- Turns a toothed belt back at the end of a linear axis. 75 are needed a year.
- Belt: 25 AT10, 25 wide, teeth inward, 4.5 thick over the teeth. Its middle runs 16 mm from the datum plane. The tooth tips should run on a 95 mm circle, to match the driving pulley.
- Axle: fixed, 25 mm, with two 6005 bearings (47 x 12) at 2 to 14 and 18 to 30 mm from the datum. A 32 mm spacer stands between their inner rings.
- Room: 56 mm radius about the axis, from 0 to 40 mm along it.
- Load: 2 kN in each belt strand at peak, so 4 kN on the axle, always from the same side.
- Speed: up to 225 rev/min, with frequent reversals, in dusty air.

The load stays on one side while the roller turns, so every point of the bearings' outer rings passes through it. A loose outer ring would creep. Both seats are therefore bored to 46.98 mm, 0.02 under the bearing.

A 4 mm shoulder of 41 mm bore separates the bearings and clears their spacer. Since it blocks a through bore, one seat is turned with the outside and the second is bored in soft jaws that grip the finished diameter.

The lane is plain, 95 mm in diameter and 26 wide, 1 mm more than the belt. Flanges of 107 mm stand 1.5 mm above the belt's back to keep it on, and remain 2.5 mm inside the available radius. The belt runs midway between the bearings, so each carries 2 kN.

6061 bar turns quickly and gives a roller of about half a kilogram, a third of its weight in steel, which helps at each reversal.

The part in CadQuery (millimetres):

```python
"""Idler roller."""

import cadquery as cq

SIDES = (-1, 1)
LEAD_IN = 0.5
BELT_W = 25
BELT_TOOTH = (5, 7.3, 2.5)
BELT_Y = 16
PULLEY_D = 100
BEARING_D = 47
BEARING_W = 12
SEAT_GRIP = 0.02  # N7
BEARING_SEAT = BEARING_D - SEAT_GRIP
IDLER_BEARINGS = (2, 18)


def turned(points):
    """Revolves a section given as (diameter, place along the axis)."""
    corners = [(d / 2, t) for d, t in points]
    return cq.Workplane("XZ").polyline(corners).close().revolve(360, (0, 0, 0), (0, 1, 0))


IDLER_D = PULLEY_D - 2 * BELT_TOOTH[2]
IDLER_Z = (IDLER_BEARINGS[0] - 1, IDLER_BEARINGS[1] + BEARING_W + 1)
IDLER_SHOULDER = 41
BELT_FLANGE = PULLEY_D + 7
BELT_LANE = [BELT_Y + s * (BELT_W + 1) / 2 for s in SIDES]
IDLER_SEATS = [
    (BEARING_SEAT + 2 * LEAD_IN, IDLER_Z[1]),
    (BEARING_SEAT, IDLER_Z[1] - LEAD_IN),
    (BEARING_SEAT, IDLER_BEARINGS[1]),
    (IDLER_SHOULDER, IDLER_BEARINGS[1]),
]
IDLER_SEATS += [(d, sum(IDLER_Z) - z) for d, z in reversed(IDLER_SEATS)]


def make_idler_roller():
    """Two flanges keep the belt on it."""
    (z0, z1), c = IDLER_Z, LEAD_IN
    lane = [
        (BELT_FLANGE, BELT_LANE[0]),
        (IDLER_D, BELT_LANE[0]),
        (IDLER_D, BELT_LANE[1]),
        (BELT_FLANGE, BELT_LANE[1]),
    ]
    return turned([
        (BELT_FLANGE - 2 * c, z0),
        (BELT_FLANGE, z0 + c),
        *lane,
        (BELT_FLANGE, z1 - c),
        (BELT_FLANGE - 2 * c, z1),
        *IDLER_SEATS,
    ])


result = make_idler_roller()
```
